- Protects a safety laser scanner at a vehicle's corner from pallets, forks and feet coming from below.
- Datum: the scanner's upright axis, with "front" pointing diagonally out of the corner.
- The scanner's case is 80 mm wide and reaches from 50 mm behind the axis to 35 mm in front. Its underside is 90 mm above the floor, and it scans at about 150 mm.
- A steel upright, 84 mm wide and 12 mm thick, carries the scanner. It stands from 62 to 50 mm behind the axis, and its lower end is 80 mm above the floor.
- The skirts' ends stand 63.6 mm behind the axis, 52 mm out to each side. Don't touch them.
- Load: 1,000 N up or down at the front rim.
- Quantity: 80 a year.

A plate under the scanner, welded to the upright's lower end, takes the knocks and stays 70 mm below the scanning plane. It leaves 10 mm of air under the scanner's case.

The front is a half circle of 60 mm radius about the axis. The case's front corners are 53 mm from it, so the plate stands out almost 7 mm beyond them, and a round edge slides off what it meets. Behind the axis the plate runs straight, 120 mm wide, to the upright's rear face at 62 mm. That clears the skirts by 1.6 mm.

With 1,000 N at the rim, 110 mm from the upright, a 12 mm plate sees about 55 MPa over the 84 mm weld. At 6 mm it would be 218 MPa, close to yield. One laser-cut outline in S235 needs no further work before welding.

The part in FreeCAD (millimetres):

```python
"""Scanner guard."""

import FreeCAD as App
import Part
from FreeCAD import Vector

SCANNER_AXIS = 50
GUARD_R = 60
GUARD_T = 12


def scanner_guard_flat():
    """About the scanner's axis, with the front toward +x."""
    back = -(SCANNER_AXIS + GUARD_T)
    front = Part.Arc(Vector(0, -GUARD_R, 0), Vector(GUARD_R, 0, 0), Vector(0, GUARD_R, 0)).toShape()
    sides = Part.makePolygon([
        Vector(0, GUARD_R, 0),
        Vector(back, GUARD_R, 0),
        Vector(back, -GUARD_R, 0),
        Vector(0, -GUARD_R, 0),
    ])
    return Part.Face(Part.Wire([front] + sides.Edges))


flat = scanner_guard_flat()
thickness = GUARD_T

result = flat.extrude(Vector(0, 0, thickness))
Part.show(result)
```
